- Ties the front and rear end plates of a router's base together along the lower right side.
- Datum: the plates' lower edges for height, the machine's middle for width; mm.
- The plates are 15 thick, 520 over their outer faces, and end at 200. In the middle of each lower edge are an M6 thread at 175, for a rubber foot 30 across, and an M4 thread at 195.
- Inside, a guide block slides past, out to 194 and down to 7 above the lower edges.
- The gantry's upright runs overhead from 203 outward; its lower end is 40 up.
- The Y nut is greased from this side, by a gun that reaches in between 40 up and the bed at 80.
- When the gantry stalls against its buffers, the plates are pushed apart with 680 N, which the guide shafts share.
- Workshop bench, chips and dust.
- Quantity: 800 a year.

The member has to be stiff but low: above 40 mm the gantry and the grease gun need the space. A stock 40 x 40 x 2 mm angle in 6063-T6 suits that. Its flat leg lies under the end plates and its wall rises to 38 mm, 2 mm below the passing upright. It is sawn to 520 mm and drilled in a jig.

The wall stands outside the plates, with its inner face at 203 mm, so the guide block clears it by 9 mm.

Each end has two holes, 20 mm apart: 6.6 mm for the foot's stud and 4.5 mm for an M4 screw. The foot clamps the angle as it is screwed in, which saves a fastener. On the stud alone the angle could swivel; the second screw stops that and helps to keep the base square. Its 9 mm washer just clears the 30 mm foot.

Even if this angle took all 680 N, the section through both holes would see 680/134 = 5 N/mm² on average. The pull enters through the flat leg, off the angle's centroid: if the stud alone passed it on, bending would raise the stress at that leg's edge to about 20 N/mm², still far below the 170 N/mm² at which 6063-T6 yields.

CAD program (FreeCAD, mm):

```python
"""Right side member.

It is drawn about its heel, at the middle of its length: x runs inward from 205, and z up from 2 below the plates' lower edges.
The holes' places are first given from the machine's middle, its front face and the bench, which is 20 below those edges.
"""

import FreeCAD as App
import Part
from FreeCAD import Vector

BASE_L = 520
PLATE_T = 15
FOOT_H = 18
FOOT_X = 175
ANGLE_W, ANGLE_T, SIDE_X = 40, 2, 205  # leg, thickness, and the wall's outer face from the machine's middle
SIDE_SCREW_X = 195
CLEAR = {2: 2.4, 3: 3.4, 4: 4.5, 5: 5.5, 6: 6.6, 8: 9}
SIDES = (-1, 1)


def on(piece_at, places):
    """Places in the coordinates of the piece that stands at piece_at."""
    return [piece_at.inverse().multVec(p) for p in places]


# what the front has, the rear has too
ENDS = [App.Placement(), App.Placement(Vector(0, BASE_L, 0), App.Rotation(Vector(0, 0, 1), 180))]
RIGHT_MEMBER_AT = ENDS[1] * App.Placement(Vector(-SIDE_X, BASE_L / 2, FOOT_H), App.Rotation())
FEET = [e.multVec(Vector(s * FOOT_X, PLATE_T / 2, FOOT_H)) for e in ENDS for s in SIDES]
SIDE_SCREWS = [e.multVec(Vector(s * SIDE_SCREW_X, PLATE_T / 2, FOOT_H)) for e in ENDS for s in SIDES]


def bore(piece, d, depth, places):
    return piece.cut([Part.makeCylinder(d / 2, depth, p) for p in places])


def angle(leg, length):
    """An equal angle along Y, its heel on the axis."""
    points = [(0, 0), (leg, 0), (leg, ANGLE_T), (ANGLE_T, ANGLE_T), (ANGLE_T, leg), (0, leg), (0, 0)]
    profile = Part.makePolygon([Vector(x, -length / 2, z) for x, z in points])
    return Part.Face(profile).extrude(Vector(0, length, 0))


member = angle(ANGLE_W, BASE_L)
member = bore(member, CLEAR[6], ANGLE_T, on(RIGHT_MEMBER_AT, FEET[1:3]))
member = bore(member, CLEAR[4], ANGLE_T, on(RIGHT_MEMBER_AT, SIDE_SCREWS[1:3]))

result = member
Part.show(result)
```
